The lower shelf of a workbench holds three bins of parts, 15 kg each. It is fitted after the steel frame has been welded.

- Four 40 mm square legs stand 1,225 mm apart lengthwise and 400 mm apart front to back, clear distances.
- Two 40 mm wide rails run lengthwise, with centrelines 220 mm either side of the shelf's middle.
- 4.8 × 25 mm screws come up through the rails 368 mm either side of mid-length. Each rail uses up 2 mm of the screw.
- The shelf must enter from the front, between the legs and through a 410 mm high gap.
- Separate pieces fill the spaces between the front and rear legs.
- Bins are dragged in and out by hand. Indoors; 20 a year.

A board with notches for four legs could not be brought into the welded frame. I make it a plain rectangle to go between the leg pairs: 1,215 mm long, with 5 mm free at each end, and 480 mm deep, so it covers the full width of both rails.

The free ends allow for the welding. A welded frame of this length can come out 2 mm short, and weld beads of about 3 mm can stand on the rails against the legs, just where the board's ends come down. With only 0.5 mm free at each end, the board would be 1 mm too long for the short frame, and would land on the beads. With 5 mm, the short frame still leaves 4 mm at each end, which clears a bead by 1 mm.

Plywood, sawn and varnished, gives the bins a smooth surface to slide on. At 36 mm the board is much stiffer than three bins need. All 441 N at the middle of the 440 mm span gives under 0.2 MPa. The thickness also serves the screws: the four 3.4 mm pilot holes are 28 mm deep, so 23 mm of thread holds and 8 mm of wood stays closed above.

The long edges are eased to 2 mm, because hands and bins pass over the front one.

The part in CadQuery (millimetres):

```python
"""Supply bench shelf."""

import cadquery as cq

SIDES = (-1, 1)


def grid(us, vs):
    return [(u, v) for u in us for v in vs]


LEG = 40
PLANK = 36
WOOD_PILOT = 3.4
PILOT_DEPTH = 28
SHELF_GAP = 5  # at each end: clears weld beads of 3 in a frame that is 2 short
FRAMES = {"supply": (-1615, -310, 0, 480), "punch": (310, 1470, 0, 480), "return": (1490, 2045, -740, 210)}


def spans(bench):
    """The clear length between the legs, along x and along y."""
    x0, x1, y0, y1 = FRAMES[bench]
    return x1 - x0 - 2 * LEG, y1 - y0 - 2 * LEG


def rail_holes(length):
    return [s * round(0.3 * length) for s in SIDES]


PLANK_R = 2


def plank(length, width, pilots):
    """A board along x with eased long edges, and pilot holes in its underside."""
    board = cq.Workplane("XY").box(length, width, PLANK, centered=(True, True, False)).edges("|X").fillet(PLANK_R)
    holes = cq.Workplane("XY").pushPoints(pilots).circle(WOOD_PILOT / 2).extrude(PILOT_DEPTH)
    return board.cut(holes)


bench = "supply"

length, width = max(spans(bench)), min(spans(bench))
result = plank(
    length - 2 * SHELF_GAP,
    width + 2 * LEG,
    grid(rail_holes(length), [s * (width + LEG) / 2 for s in SIDES]),
)
```
